Hold a reel of welding wire clear of a robot's turret. From the turret's bracket, an 8 mm steel plate whose outer face is the datum, a single M12 × 120 screw runs outward. It passes your part, then a 4 mm steel arm that guides the wire, then the back of the reel's cover, and ends in the reel's hub. The arm's inner face must lie 88 mm from the datum. Neither your part nor the arm may turn about the screw, or the wire's conduit is pulled askew. For that the bracket has a 6 mm hole and the arm one of 6.2 mm, both 25 mm from the screw and on the same side. A full reel weighs about 18 kg, with its middle 160 mm from the datum. The turret swings quickly, near welding spatter. 100 a year.

The reel hangs on one screw, so this piece has to give it a broad foot. The weight makes 18 × 9.81 × 0.16 = 28 N m at the bracket. A round pillar 70 mm across, clamped by a tight M12, stays shut at many times that.

I make it from aluminium bar, faced to 88 mm, with a 13.5 mm hole for the screw. It weighs about 0.9 kg; steel would be nearly three times that, on a part that swings.

Friction alone might let it creep round, so each end takes a 6 mm dowel, 25 mm from the middle. The hole toward the bracket is 8 mm deep, so a 16 mm dowel fills the 8 mm plate as well. The other is 13 mm deep. The same dowel then stands out only 3 mm and stays within the 4 mm arm. Both holes are reamed for a press fit.

CAD program (CadQuery, mm):

```python
"""Reel standoff."""

import math
import cadquery as cq

CLEAR = {3: 3.4, 4: 4.5, 5: 5.5, 6: 6.6, 8: 9, 10: 11, 12: 13.5, 16: 17.5, 20: 22}  # ISO 273 medium

REEL_STANDOFF = 88
REEL_DOWEL, REEL_DOWEL_DEPTHS = (25, 0), (8, 13)  # they clock the standoff on the bracket, and the wire arm on the standoff


def dowel_hole(mouth, end, d, spot):
    """Reamed from mouth to end, and drilled a little deeper."""
    way = math.copysign(1, end - mouth)
    return (
        cq.Workplane("XZ", origin=(*spot, 0))
        .polyline([
            (0, mouth),
            (d / 2, mouth),
            (d / 2, end),
            ((d - 0.3) / 2, end),
            ((d - 0.3) / 2, end + way * 1.5),
            (0, end + way * 2.5),
        ])
        .close()
        .revolve(360, (0, 0), (0, 1))
    )


standoff = (
    cq.Workplane("XY")
    .circle(70 / 2)
    .extrude(REEL_STANDOFF)
    .faces("<Z or >Z")
    .edges()
    .chamfer(1)
    .faces(">Z")
    .workplane(origin=(0, 0, REEL_STANDOFF))
    .hole(CLEAR[12])
    .cut(dowel_hole(0, REEL_DOWEL_DEPTHS[0], 6, REEL_DOWEL))
    .cut(dowel_hole(REEL_STANDOFF, REEL_STANDOFF - REEL_DOWEL_DEPTHS[1], 6, REEL_DOWEL))
)

result = standoff
```
